Inside a welding robot's base, a cable chain rolls round the central reducer. Its upper run would sag on to the lower one, so it needs something to lie on.

Datum: the reducer's axis; heights from the top of its case flange.
- The flange is 183 across. Above it the case is 151 across.
- Twelve M8 screws hold the case, on a 168 circle, every 30° from 15°. They reach 16 into the base, and 12 is enough.
- The chain is 40 wide, centred on radius 121, with its underside at height 4.
- The chain's bend sweeps every angle except 125° to 278°. Keep within those.
- Free room ends at radius 145.
- Load: 10 N of chain and leads, sliding slowly. Dry, some dust.
- 300 a year.

Only 4 mm lies between flange and chain, so this is one flat sheet. At 1.9 mm thick it leaves 2.1 mm under the chain, which comes to rest on it when it sags.

It is a ring segment from 128° to 275°, clear of the chain's bend at both ends. The inner radius of 77 clears the case by 1.5 mm. The outer radius of 143 reaches 2 mm past the chain's edge at 141.

Five 9 mm holes, at 135° to 255°, use the reducer's own screws, so no bracket or extra thread is needed. The sheet overhangs the flange by 51.5 mm, which is little for a 10 N load.

It is laser-cut from S355 with its corners rounded to 4 mm. The edges are broken, because the chain slides over them, and the sheet is zinc-plated.

The part in FreeCAD (millimetres):

```python
"""Chain shelf."""

import math
import FreeCAD as App
import Part
from FreeCAD import Vector

CLEAR = {3: 3.4, 4: 4.5, 5: 5.5, 6: 6.6, 8: 9, 10: 11, 16: 18}
THIN = 1.9
CYCLOID_60 = {"pilot": 152, "pcd": 168, "screw": 8}
CASE_SCREWS = 12
CHAIN_R = 121
CHAIN_WIDTH = 40


def polar(r, angle):
    return r * math.cos(math.radians(angle)), r * math.sin(math.radians(angle))


def ring(pcd, count, start=0):
    return [polar(pcd / 2, start + k * 360 / count) for k in range(count)]


def pierce(shape, spots, d, thickness):
    return shape.cut([Part.makeCylinder(d / 2, thickness + 2, Vector(u, v, -1)) for u, v in spots])


J1_CASE_THREADS = ring(CYCLOID_60["pcd"], CASE_SCREWS, 15)
SHELF_SPAN, SHELF_RADII = (128, 275), (CYCLOID_60["pilot"] / 2 + 1, CHAIN_R + CHAIN_WIDTH / 2 + 2)  # where the chain's bend never comes
SHELF_SCREWS = range(4, 9)  # of the J1 reducer's case

(start, end), (inner, outer) = SHELF_SPAN, SHELF_RADII
shelf = Part.makeCylinder(outer, THIN, Vector(0, 0, 0), Vector(0, 0, 1), end - start)
shelf.rotate(Vector(0, 0, 0), Vector(0, 0, 1), start)
shelf = shelf.cut(Part.makeCylinder(inner, THIN + 2, Vector(0, 0, -1)))
corners = [e for e in shelf.Edges if e.BoundBox.ZLength > THIN / 2]
shelf = shelf.makeFillet(4, corners)
shelf = pierce(shelf, [J1_CASE_THREADS[k] for k in SHELF_SCREWS], CLEAR[CYCLOID_60["screw"]], THIN)

result = shelf
Part.show(result)
```
